Ashore, a fitter stands on the painted steel floor of an underwater excavator while he works on it, and the floor is often wet or oily. Give him a sure footing beside the guard's screen, where about 890 × 890 mm of flat floor is free. It carries one person of 100 kg, then goes down to 20 m in sea water with the machine and must stay put there. Two a year.

Oil from the hydraulics will drip here, so the mat is NBR, which oil doesn't swell much. At 500 × 400 it gives room for both feet and for turning round, and leaves the rest of the floor clear for tools and for cleaning.

It is 8 mm thick over its studs, soft to stand or kneel on, yet low enough not to trip over. Solid sheet is chosen over foam, which 0.2 MPa of water would crush. The corners are rounded to 20 mm, because a sharp corner is where a glued mat starts to lift.

There are no holes: glued down over its whole face, it gives water no way under it, and no screws break the floor's paint. It is laser-cut from studded sheet, between the rows of studs.

A boot slips on smooth rubber that is wet or oily, so the top has round studs, 1.5 mm high and 12 mm wide, at a pitch of 25 mm. The boot presses the water or oil off them into the channels between, which hold 1.5 × (1 − 113 / 625) = 1.2 mm of it, spread over the mat, before the studs are covered. Underneath, the mat is flat for the glue. A maker's own pattern will do as well, if its studs are at least 1 mm high and the sheet is 8 mm thick over them.

The part in CadQuery (millimetres):

```python
"""Floor mat."""

import cadquery as cq

MAT = (500, 400, 8)  # the thickness is over the studs
STUD_D, STUD_H, STUD_PITCH = 12, 1.5, 25  # whole pitches fill the mat, so that its edges cut no stud

sheet_t = MAT[2] - STUD_H
sheet = (
    cq.Workplane("XY")
    .box(MAT[0], MAT[1], sheet_t, centered=(True, True, False))
    .edges("|Z")
    .fillet(20)
)

mat = (
    sheet.faces(">Z")
    .workplane()
    .rarray(STUD_PITCH, STUD_PITCH, MAT[0] // STUD_PITCH, MAT[1] // STUD_PITCH)
    .circle(STUD_D / 2)
    .extrude(STUD_H)
)

result = mat
```
